- Foot rail under a 400 kg exhaust silencer; two lie side by side and share the weight. It also serves as the foot when the silencer stands on the ground.
- Datum: the first saddle plate, positive toward the second.
- Two saddle plates, 10 mm thick, stand across the rail at 0 and 1,250 mm.
- Underneath are two roof supports, each 565 mm long, centred at 193.75 and 1,313.75 mm. They take M16 bolts at -41.25, 428.75, 1,078.75 and 1,548.75 mm on the rail's centre line.
- The bolts are fitted on site from above, with a socket.
- Hot, outdoors.
- 120 a year.

The bolts decide the section: they must be reached from above while the saddles stand on top. A channel with its open side up does both. The saddles rest on the edges of its flanges, and the bolts go down through the web between them.

I take 100 × 50 × 6 channel in S235, sawn to 1,780 mm, drilled and welded to the saddles. There are 88 mm between the flanges, plenty for a 24 mm socket. The tightest bolt has 36 mm from its centre to the saddle plate.

Both saddles stand within the length of a roof support, so the 2 kN on each rail hardly bends it. The rail runs 130 mm past the first saddle and 400 past the second, far enough to take in all four bolts. Their holes are 17.5 mm.

The part in FreeCAD (millimetres):

```python
"""Runner. x counts from the end of the silencer's shell: the first saddle plate, the brief's datum, stands at x = 750."""

import FreeCAD as App
import Part
from FreeCAD import Vector

CLEAR = {4: 4.5, 5: 5.5, 6: 6.6, 8: 9, 10: 11, 12: 13.5, 16: 17.5, 20: 22}
SKIN = 2.5
RAFTER_PITCH = 560
RAFTER_FLANGE = 70
EXHAUST_X = RAFTER_PITCH / 2
BEARER_BOLT = 235
BEARER_X = [RAFTER_PITCH * k - (RAFTER_FLANGE - SKIN) / 2 for k in (-0.5, -2.5)]  # middles of the two roof supports, measured along the roof
SILENCER_INLET = 350
RUNNER = (100, 50, 6)
RUNNER_X = (620, 2400)
BOTH = (-1, 1)


def block(x0, x1, y0, y1, z0, z1):
    return Part.makeBox(x1 - x0, y1 - y0, z1 - z0, Vector(x0, y0, z0))


w, h, t = RUNNER
runner = block(*RUNNER_X, -w / 2, w / 2, 0, h)
runner = runner.cut(block(*RUNNER_X, t - w / 2, w / 2 - t, t, h))
holes = [
    Part.makeCylinder(CLEAR[16] / 2, t, Vector(SILENCER_INLET + EXHAUST_X - x + side * BEARER_BOLT, 0, 0))
    for x in BEARER_X
    for side in BOTH
]
runner = runner.cut(holes)

result = runner.removeSplitter()
Part.show(result)
```
